The dust seal of a fan motor runs in grit and would cut a track into the shaft. Give it a renewable surface to run on.

Measure from the shoulder on the shaft, which is 17.45 mm in diameter. The shaft is 16.47 mm in diameter up to 7.5 mm, then narrows to 15.875 at 8.3. The fan's hub slides onto the narrow part and must clamp your part against the shoulder without touching the shaft's step. The dust seal, for a 24 mm running diameter, occupies 0.95 to 7.95 mm and is pushed on from the fan's end.

Your part must stay put before the hub is fitted, let no oil or water pass along the shaft, and come off by hand. Speed is up to 3,000 rpm, outdoors, in wet dust. Quantity: 4,000 a year.

Grit and water call for a surface that is both hard and rustproof: 420 stainless, turned from bar, hardened, then ground inside, outside and on the seating end.

The outside is 24 mm, as the seal requires. The length is 8.8 mm, so the end stands 0.5 mm beyond the shaft's step and the hub bears on the sleeve alone. The bore is 16.5 mm, a slip fit with 0.03 mm of play, so no puller is needed.

An O-ring 16 x 1.5 in the middle of the bore grips the shaft and seals it. Its groove is 18.9 mm in diameter and 2 mm wide. That leaves 1.215 mm for the 1.5 mm cord, a squeeze of 19%, and 2.55 mm of steel outside the groove. A 0.5 mm chamfer at the fan's end leads the dust seal on.

The model, in OpenSCAD:

```openscad
// Wear sleeve. It slides onto the shaft and is gripped only by its O-ring, so it comes off by hand.

$fn = 96;

DUST_ID = 24;
SLEEVE_ID = 16.5;
SLEEVE_L = 8.8;
SLEEVE_CHAMFER = 0.5;
SLEEVE_GROOVE_D = 18.9;
SLEEVE_GROOVE_W = 2;
eps = 0.01;

module sleeve() {
    difference() {
        // body, chamfered around the top
        hull() {
            cylinder(d = DUST_ID, h = SLEEVE_L - SLEEVE_CHAMFER);
            cylinder(d = DUST_ID - 2 * SLEEVE_CHAMFER, h = SLEEVE_L);
        }

        // bore
        translate([0, 0, -eps])
            cylinder(d = SLEEVE_ID, h = SLEEVE_L + 2 * eps);

        // O-ring groove
        translate([0, 0, SLEEVE_L / 2])
            cylinder(d = SLEEVE_GROOVE_D, h = SLEEVE_GROOVE_W, center = true);
    }
}

sleeve();
```
